The rider of a city bicycle sits on this part, which covers a stiff plastic saddle shell.

Positions are fore and aft from the middle of the saddle's clamp.

- The shell runs from 103 mm behind to 136 mm ahead.
- It is 123 mm wide and 28 mm high at 58 mm behind, and 29 mm wide and 18 mm high at its front end.
- A groove about 7 mm deep runs down the middle of its rear, and fades out towards the front.
- The part must cover the shell's top and sides, and soften its front end for the thighs.
- It must take pressure off the rider's midline.
- Load: 1,000 N. Sun, rain and frost, and it must not soak up water.
- Overall room: 280 mm long and 150 mm wide.
- 20,000 a year.

A foam core with a sewn cover would need handwork and has seams that let in water. I mould the pad in one piece from self-skinning foam, whose closed skin serves as the cover, and bond it to the shell.

The inside follows the shell. The foam is 9 mm thick on top, where the rider's weight rests, and about 5 mm at the sides, which keeps the saddle narrow between the legs. The pad comes out 134 mm wide and 262 mm long.

The shell's groove carries through to the outside as a channel, 6 to 7 mm deep at the rear and gone at the nose. It keeps the midline clear of the load.

Ahead of the shell the pad runs on for 22 mm as solid foam, so the thighs meet no hard edge. The underside and the back are open, so the pad drops over the shell and the mould's core comes out freely downward.

The model, in FreeCAD:

```python
"""Saddle pad."""

import FreeCAD as App
import Part
from FreeCAD import Vector

FOAM = 9
SADDLE_ROWS = [(-104, 44, 30, 7), (-92, 58, 37, 8), (-58, 67, 37, 7), (-18, 54, 35, 5), (26, 33, 32, 3), (80, 25, 30, 1), (136, 20, 27, 0), (151, 16, 22, 0), (158, 10, 14, 0)]  # place, half width, height, channel
SHELL_ROWS = sorted([*SADDLE_ROWS[:-2], (115, 22, 28, 0)])  # the shell ends short of the nose, and one more row keeps its wall even there


def bezier(points):
    curve = Part.BezierCurve()
    curve.setPoles(points)
    return curve.toShape()


def saddle_dome(foam=0):
    """The saddle's outside, or the skin under its foam; z = 0 is its rim. The inner skin is open at the back."""
    rows = SHELL_ROWS if foam else SADDLE_ROWS
    sections = []
    for k, (y, half, high, channel) in enumerate(rows):
        tail, nose = k == 0, k == len(rows) - 1
        half, high = half - foam * (1.4 if k == 1 else 0.6), high - foam
        origin = Vector(0, y - tail * foam / 6, 0)
        up = Vector(0, 0.06 * tail - 0.03 * nose, 1)
        up.normalize()
        right, left = [
            [
                origin + Vector(x, 0, 0) + up * h
                for x, h in [(s * half, 0), (s * 0.96 * half, 0.9 * high), (s * 0.3 * half, high + 1.6 * channel), (s * 0.25 * half, high - channel), (0, high - channel)]
            ]
            for s in (1, -1)
        ]
        rim = Part.LineSegment(left[0], right[0]).toShape()
        sections.append(Part.Wire([bezier(right), bezier(left[::-1]), rim]))
    return Part.makeLoft(sections, True, False, False, 8)


result = saddle_dome().cut(saddle_dome(FOAM))
Part.show(result)
```
